This is the roof piece over the robot's left flank, and it carries the emergency stop. People will slap that button, so allow 300 N straight down on it.

Using x forward, y left and z up from the point midway between the four crawler pivots: the deck's top is at z = 293, with M4 threads at x = −110 and 108, y = 75. The side panel below ends at z = 325; its outer face is at y = 146, from x = −219 to 200, and it widens to x = 225 at the hull. The rear lid starts at x = −142 and the front cap at x = 126, both with flanks at y = 100. Their upright corners there are rounded, 18 mm on the lid and 16 mm on the cap. Between them the roof stays open for the camera post and antenna as far as y = 84, and the hull must be closed along that edge.

The button is a 22 mm panel type at x = −25, y = 115. Its contacts are 38 mm long in x and hang 47 mm below the surface.

The slap on the button settles the inside of this piece. Two ribs, 3 mm thick and 17 mm deep, cross under the roof at x = −50 and 0. Each takes 150 N in the middle of a 58 mm span: 150 × 58 / 4 = 2,200 N·mm on a section modulus of 148 mm³, or 15 MPa. Printed PA12 carries about three times that. The 47 mm between the ribs clears the 38 mm contacts.

The shell is 3 mm thick, with its top at z = 344 and a rounded outer edge. It follows the side panel's outline with a 0.3 mm seam. Between lid and cap it reaches in to y = 84, where a wall runs down to the deck and closes the hull along the opening. The roof's notches for lid and cap have their corners, at x = −141 and 125, y = 100.3, rounded to 16 mm, because lid and cap are round there: square corners would leave a hole about 8 mm across at each, open to rain. The rounded ones leave a gap of about 2 mm. Two feet on that wall take the M4 screws, so no screw shows on the flank.

It is printed in nylon powder, since ribs, wall and feet then come in one piece without a mould, and painted.

The model, in CadQuery:

```python
"""Left shoulder."""

import math
import cadquery as cq

CLEAR = {3: 3.4, 4: 4.5, 5: 5.5, 6: 6.6, 8: 9}  # ISO 273 medium
DECK_Z, DECK_T = 290, 3
DECK_TOP = DECK_Z + DECK_T
WALL = 3
HULL_Y, SIDE_Y = 100, 146
SEAM = 0.3
WAIST_Z, ROOF_Z = 88, 325
CAP_X = 126
LID_X, LID_TOP = -142, 391
SIDE_ROWS = [(WAIST_Z, -243, 226, 258), (206, -240, 219, 253), (260, -234, 211, 243), (ROOF_Z, -219, 200, 225)]  # height, rear, front at the side and at the hull
SIDE_R = 15
SHOULDER_TOP, SHOULDER_IN, SHOULDER_R = 344, 84, 13
NOTCH_R = 16  # the roof's notches follow the round upright corners of lid and cap
SHOULDER_SCREWS = [(x, j * 75) for x in (-110, 108) for j in (-1, 1)]
STOP_AT, STOP_D = (-25, 115), 22  # the stop button stands on the left shoulder, far from the belts and open to a hand from all sides
STOP_RIBS = 50  # apart, under the shoulder: they take the blow


def side_plan(z, rear, front, root, inset=0, y=SIDE_Y):
    """The bulge of the left flank at height z, run on into the hull."""
    lean = (root - front) / (SIDE_Y - HULL_Y)
    front -= inset * math.hypot(1, lean) - inset * lean
    y, deep, r = y - inset, HULL_Y - 40, SIDE_R - inset
    points = [(rear + inset, deep), (front + lean * (y - deep), deep), (front, y), (rear + inset, y)]
    return cq.Sketch().polygon(points + points[:1]).vertices().fillet(r).moved(cq.Location((0, 0, z)))


def shoulder_body(inset):
    _, rear, front, root = SIDE_ROWS[-1]
    return (
        cq.Workplane("XY")
        .placeSketch(
            side_plan(ROOF_Z + SEAM - inset / 3, rear, front, root, inset),
            side_plan(SHOULDER_TOP - inset, rear + 6, front - 4, root - 4, inset, SIDE_Y - 1),
        )
        .loft(ruled=True)
        .faces(">Z")
        .edges()
        .fillet(SHOULDER_R - inset)
    )


def shoulder_shell():
    """The left shoulder."""
    x0, x1, y = LID_X + 1, CAP_X - 1, HULL_Y + SEAM
    kept = (
        cq.Workplane("XY")
        .moveTo(-300, y)
        .lineTo(x0 - NOTCH_R, y)
        .tangentArcPoint((x0, y - NOTCH_R), relative=False)
        .lineTo(x0, SHOULDER_IN)
        .lineTo(x1, SHOULDER_IN)
        .lineTo(x1, y - NOTCH_R)
        .tangentArcPoint((x1 + NOTCH_R, y), relative=False)
        .lineTo(300, y)
        .lineTo(300, 200)
        .lineTo(-300, 200)
        .close()
        .extrude(LID_TOP)
    )
    shoulder = shoulder_body(0).cut(shoulder_body(WALL)).intersect(kept)

    # the wall of the roof opening
    wall = cq.Workplane("XY", origin=(x0, SHOULDER_IN, DECK_TOP)).box(
        x1 - x0, WALL, SHOULDER_TOP - 1 - DECK_TOP, centered=False
    )
    shoulder = shoulder.union(wall)

    feet = [(x, v) for x, v in SHOULDER_SCREWS if v > 0]
    for x, v in feet:
        foot = cq.Workplane("XY", origin=(x - 8, v - 6, DECK_TOP)).box(
            16, SHOULDER_IN + 1 - (v - 6), WALL, centered=False
        )
        shoulder = shoulder.union(foot)
    holes = cq.Workplane("XY", origin=(0, 0, DECK_TOP)).pushPoints(feet).circle(CLEAR[4] / 2).extrude(WALL)
    return shoulder.cut(holes)


y0, y1, low, high = SHOULDER_IN + 1, SIDE_Y - WALL + 0.5, ROOF_Z + SEAM, SHOULDER_TOP - WALL / 2
rib_r = SHOULDER_R - 2

shoulder = shoulder_shell()
for i in (-1, 1):
    rib = (
        cq.Workplane("YZ", origin=(STOP_AT[0] + i * STOP_RIBS / 2, 0, 0))
        .moveTo(y0, low)
        .lineTo(y1, low)
        .lineTo(y1, high - rib_r)
        .tangentArcPoint((y1 - rib_r, high), relative=False)
        .lineTo(y0, high)
        .close()
        .extrude(WALL / 2, both=True)
    )
    shoulder = shoulder.union(rib)

stop_hole = (
    cq.Workplane("XY", origin=(*STOP_AT, SHOULDER_TOP))
    .circle((STOP_D + 0.3) / 2)
    .extrude(WALL + 0.5, both=True)
)

result = shoulder.cut(stop_hole)
```
